A drone's propeller motor turns on this shaft. Heights are in mm from the motor's mounting face, upward.
- Two 6002 bearings, bore 15, at 4 to 13 and 41 to 50, with a spacer between their inner rings.
- The rotor bell has a 15 mm bore from 50 to 75. Shaft and bell must never work loose.
- The propeller hub sits on the bell at 75 and has a recess 24 across and 4.5 deep, to be centred by the shaft.
- A retaining washer, 3 thick with a 6.6 mm hole, must clamp the inner rings from below.
- Load: 368 N of upward thrust and a 35 N m tilting moment, fixed in space while the shaft turns at 3,240 rpm.
- Motor torque goes from bell to hub directly.
- Every gram flies. We need 400 a year.

The moment reverses in the steel with every turn, so I take 42CrMo4, turned and then ground on its seats.

The bearing seat is 15.00 mm. From 52 up to 75 the diameter is 15.03, a press fit in the bell; the bearings go on below it with retaining compound. A head 23.95 across and 4 high rests on the bell, so thrust pulls on a shoulder as well as on the press fit. The same head centres the propeller.

A 10 mm bore, 50 deep from the top, saves weight. It passes the upper bearing, where bending is greatest: 35,000 N mm / 266 mm³ = 132 MPa, modest for this steel.

The lower end stops at 4.5, half a millimetre inside the bearing, so the washer presses on the ring and not on the shaft. An M6 thread 15 deep takes its screw, with solid steel between thread and bore.

CAD program (build123d, mm):

```python
"""Motor shaft."""

from functools import cache
from build123d import *

DOWN = (Align.CENTER, Align.CENTER, Align.MAX)
PX = (1, 0, 0)
PY = (0, 1, 0)
PZ = (0, 0, 1)
NZ = (0, 0, -1)
PITCH = {2.5: 0.45, 3: 0.5, 4: 0.7, 5: 0.8, 6: 1, 8: 1.25, 12: 1, 16: 1}
LEAD_IN = 0.5
BELL_BOSS_TOP = 75
SHAFT_D, SHAFT_PRESS, SHAFT_HEAD_D, SHAFT_HEAD_H, SHAFT_BORE, SHAFT_BORE_L = 15, 0.03, 24, 4, 10, 50  # H7/s6 in the bell
BEARING_W = 9
BEARING_Z = (4, 41)
SHAFT_END = BEARING_Z[0] + 0.5


def facing(at, axis, x=None):
    """A place whose z points along axis."""
    return Location(Plane(at, x_dir=x or (PY if abs(axis[0]) > 0.9 else PX), z_dir=axis))


def level(points, z, axis=PZ):
    return [facing((x, y, z), axis) for x, y in points]


def drill(places, d, depth):
    with Locations(*places):
        Cylinder(d / 2, depth, align=DOWN, mode=Mode.SUBTRACT)


def tap(places, m, depth):
    """A blind thread, drilled three pitches deeper."""
    drill(places, m - PITCH[m], depth + 3 * PITCH[m])
    drill(places, m, depth)


def outline(points, radius=0):
    with BuildSketch() as shape:
        with BuildLine():
            Polyline(*points, close=True)
        make_face()
        if radius:
            fillet(shape.vertices(), radius)
    return shape.sketch


def turned(profile):
    """Revolves (radius, z) points about z."""
    revolve(Plane.XZ * outline(profile), Axis.Z)


BELL_NOSE_Z = BEARING_Z[1] + BEARING_W


def shaft_profile(stock=0.0):
    seat, press, head, top = SHAFT_D / 2 + stock, (SHAFT_D + SHAFT_PRESS) / 2 + stock, SHAFT_HEAD_D / 2 - 0.025, BELL_BOSS_TOP + SHAFT_HEAD_H
    return [(seat - LEAD_IN, SHAFT_END), (seat, SHAFT_END + LEAD_IN), (seat, BELL_NOSE_Z + 1), (press, BELL_NOSE_Z + 2), (press, BELL_BOSS_TOP), (head, BELL_BOSS_TOP),
            (head, top - LEAD_IN), (head - LEAD_IN, top)]


@cache
def make_motor_shaft():
    """Its head is the propeller's pilot."""
    top = BELL_BOSS_TOP + SHAFT_HEAD_H
    with BuildPart() as shaft:
        turned([(0, SHAFT_END), *shaft_profile(), (0, top)])
        drill(level([(0, 0)], top), SHAFT_BORE, SHAFT_BORE_L)
        tap(level([(0, 0)], SHAFT_END, NZ), 6, 15)
    return shaft.part


result = make_motor_shaft()
```
